This cover closes the underside of a small duct crawler's milled aluminium body, keeps dust and wash water off the electronics, and comes off for service. It lies in a recess 103.2 × 229.2 mm and 3 mm deep, with 6 mm corner radii, and is held by eight M3 threads at 47.4 mm either side of the centreline and at 35 and 105 mm ahead of and behind the middle; inside them a foam gasket must be pressed down level with the recess floor. Nothing may stand below the body, which can ground on obstacles, the cover may weigh 250 g at most, and 120 are needed a year.

The recess is 3 mm deep and nothing may stand out of it, so 3 mm plate fills it flush without facing. In 6061-T6 the cover weighs about 190 g; steel of that thickness would weigh about 550 g and break the limit.

I make it 102.8 × 228.8 mm with 6 mm corners, which leaves 0.2 mm of play all round. It drops in and lifts out without jamming. The eight holes are 3.4 mm, countersunk to 6.8 mm so that M3 heads don't stand out.

The inner face stays flat. It seats on the metal floor of the recess, and that sets the gasket's squeeze, however hard the screws are tightened.

The outline and holes are profiled on the mill with the plate taped to a spoil board, so no clamp stands in the cutter's way. Black anodising protects it from wash water.

CAD program (CadQuery, mm):

```python
"""Bottom cover, drawn upside down: z = 0 seats on the recess floor, and the countersunk face at z = 3 faces the ground."""

import cadquery as cq

COVER_W = 102.8
COVER_L = 228.8
COVER_T = 3
COVER_R = 6
COVER_SCREW_X, COVER_SCREW_Y = 47.4, (-105, -35, 35, 105)
COVER_SCREWS = [(s * COVER_SCREW_X, y) for s in (-1, 1) for y in COVER_SCREW_Y]
CLEARANCE = {2: 2.2, 3: 3.4, 4: 4.5, 5: 5.5}
SUNK_M3_D = 6.8  # takes an ISO 10642 head

cover = (
    cq.Workplane("XY")
    .box(COVER_W, COVER_L, COVER_T, centered=(True, True, False))
    .edges("|Z")
    .fillet(COVER_R)
    .faces(">Z")
    .workplane(origin=(0, 0, COVER_T))
    .pushPoints(COVER_SCREWS)
    .cskHole(CLEARANCE[3], SUNK_M3_D, 90)
)

result = cover
```
